- Body of a sprung steering unit: holds motor, reducer and main bearing in line, and slides up and down inside a housing bore Ø84.
- Datum: steering axis, underside of the main bearing.
- Main bearing 60 × 90 × 13, split outer ring, clamped from below by a flange with twelve M4 on R50 and a Ø124 rim.
- Reducer: fixed ring Ø60, z 46–54, six M3 on R27 from below. Its flexing cup, 44.9 across, ends at z 54. Its core, Ø42.6, enters from above.
- Rotor bearing Ø47, z 58–72; stator Ø60, z 79–105, windings Ø55 from z 74.
- Cap at z 133: spigot Ø59.9, four M3 on R33.
- On R52: guide rods Ø10 at 90° and 270° with M5 screws, springs Ø15 at 70° and 250°, damper M3 at 0°.
- Load: 500 N sideways, 118 below the datum. 80 a year.

Everything inside shares one axis, so the cartridge is a turned part in 6061, made in two chuckings. The main bearing and reducer seats are bored from below, the rotor bearing and stator seats from above.

The narrowest bore is 43.5 mm. It lets the reducer's core pass from the motor side last, after the cup is in place. Just above the cup a relief, 47 mm across and 1.5 mm high, leaves it room to flex.

The sideways load makes about 60 N m at the main bearing, which sits in a flange 20 mm thick. Its seat is 0.1 mm shallower than the ring, so the clamping flange grips the ring. Above that, the neck is 82 mm and the barrel 72 mm outside, which slides through the housing and still leaves 6 mm of wall round the stator.

The flange also carries the guide rods in seats 10 mm deep and the springs in 2 mm recesses, all made on the mill.

CAD program (CadQuery, mm):

```python
"""Steering cartridge."""

from math import cos, radians, sin, tan
import cadquery as cq

ROLLER_RING = (60, 90, 13)
SPLINE_D = 60
SPLINE_TOP = 54
SPLINE_BOLT_R = 27
RELIEF_D, RELIEF_H = 47, 1.5  # the case stands so far clear of the flexspline's rim, which works out to 44.9 across
FLANGE_D, FLANGE_H, NECK_D, BARREL_D, CARTRIDGE_H = 124, 20, 82, 72, 133
GEAR_BEARING = (20, 47, 14)
LOW_BEARING_AT = 58
WAVE_WAY_D = 43.5
STATOR_D = 60
STACK_AT = 79
CAP_BOLT_R = 33
BRIGHT_BOLT_R = 50
BRIGHT_SCREWS = 12
NIP = 0.1  # the main bearing's seat is so much shorter than its outer ring, so that the screws clamp it
GUIDE_R = 52
ROD_D = 10
ROD_SEAT = 10
SPRING_D = 15
SPRING_SEAT = 2
PITCH = {3: 0.5, 4: 0.7, 5: 0.8, 6: 1, 8: 1.25}
CLEAR = {3: 3.4, 4: 4.5, 5: 5.5, 6: 6.6, 8: 9}


def polar(radius, *angles):
    return [(radius * cos(radians(a)), radius * sin(radians(a))) for a in angles]


def circle_of(count, radius, start=0):
    return polar(radius, *(start + 360 * k / count for k in range(count)))


def steps(start, *lands, bore=False, edge=0.5):
    """A turned line (radius, z) from lands (diameter, end); every free corner has a lead-in chamfer."""
    line, way = [], -1 if bore else 1
    for k, (d, end) in enumerate(lands):
        for z, inward, other in ((start, 1, k - 1), (end, -1, k + 1)):
            rise = way * (d - lands[other][0]) / 2 if 0 <= other < len(lands) else 2 * edge
            lead = min(edge, rise / 2, (end - start) / 3)
            line += [(d / 2 - way * lead, z), (d / 2, z + inward * lead)][::inward] if lead >= 0.2 else [(d / 2, z)]
        start = end
    return line


def turned(points):
    return cq.Workplane("XZ").polyline(points).close().revolve(360, (0, 0), (0, 1))


def tapped(points, z, d, depth, way=-1):
    """Tapped holes with their mouths at z, going down (way -1) or up (way 1); depth counts the full thread."""
    core = round(d - PITCH[d], 1) / 2
    drilled = depth + 3 * PITCH[d]
    hole = turned([
        (0, z),
        (d / 2, z),
        (d / 2, z + way * depth),
        (core, z + way * depth),
        (core, z + way * drilled),
        (0, z + way * (drilled + core / tan(radians(59)))),
    ]).val()
    return cq.Workplane("XY").pushPoints(points).eachpoint(lambda at: hole.moved(at), True)


SPLINE_BOLTS = circle_of(6, SPLINE_BOLT_R)
CAP_BOLTS = circle_of(4, CAP_BOLT_R, 0)
BRIGHT_BOLTS = circle_of(BRIGHT_SCREWS, BRIGHT_BOLT_R, 180 / BRIGHT_SCREWS)
RODS, SPRINGS, DAMPER = polar(GUIDE_R, 90, 270), polar(GUIDE_R, 70, 250), polar(GUIDE_R, 0)
LOW_BEARING_TOP = LOW_BEARING_AT + GEAR_BEARING[2]
OUTSIDE = steps(NIP, (FLANGE_D - 0.15, FLANGE_H), (NECK_D, SPLINE_TOP + 2), (BARREL_D, CARTRIDGE_H))
INSIDE = steps(NIP, (ROLLER_RING[1], ROLLER_RING[2]), (80, FLANGE_H - 5), (75, SPLINE_TOP - 3), (SPLINE_D, SPLINE_TOP),
               (RELIEF_D, SPLINE_TOP + RELIEF_H), (WAVE_WAY_D, LOW_BEARING_AT), (GEAR_BEARING[1] + 0.03, LOW_BEARING_TOP),
               (STATOR_D - 3, STACK_AT), (STATOR_D, CARTRIDGE_H), bore=True)
ROD_SCREW_AT = FLANGE_H - ROD_SEAT - 4.5

cartridge = turned([*OUTSIDE, *reversed(INSIDE)])

# Rod and spring seats in the top of the flange
cartridge = (
    cartridge.copyWorkplane(cq.Workplane("XY", origin=(0, 0, FLANGE_H)))
    .pushPoints(RODS).circle(ROD_D / 2).cutBlind(-ROD_SEAT)
    .pushPoints(RODS).circle(CLEAR[5] / 2).cutBlind(ROD_SCREW_AT - FLANGE_H)
    .pushPoints(SPRINGS).circle((SPRING_D + 1) / 2).cutBlind(-SPRING_SEAT)
)

# Rod screw heads, from below
cartridge = (
    cartridge.copyWorkplane(cq.Workplane("XY", origin=(0, 0, NIP)))
    .pushPoints(RODS).circle(9.5 / 2).cutBlind(ROD_SCREW_AT - NIP)
)

# Threads
result = (
    cartridge
    .cut(tapped(BRIGHT_BOLTS, NIP, 4, 10.5, way=1))
    .cut(tapped(CAP_BOLTS, CARTRIDGE_H, 3, 9.5))
    .cut(tapped(SPLINE_BOLTS, SPLINE_TOP, 3, 9.5, way=1))
    .cut(tapped(DAMPER, FLANGE_H, 3, 8))
)
```
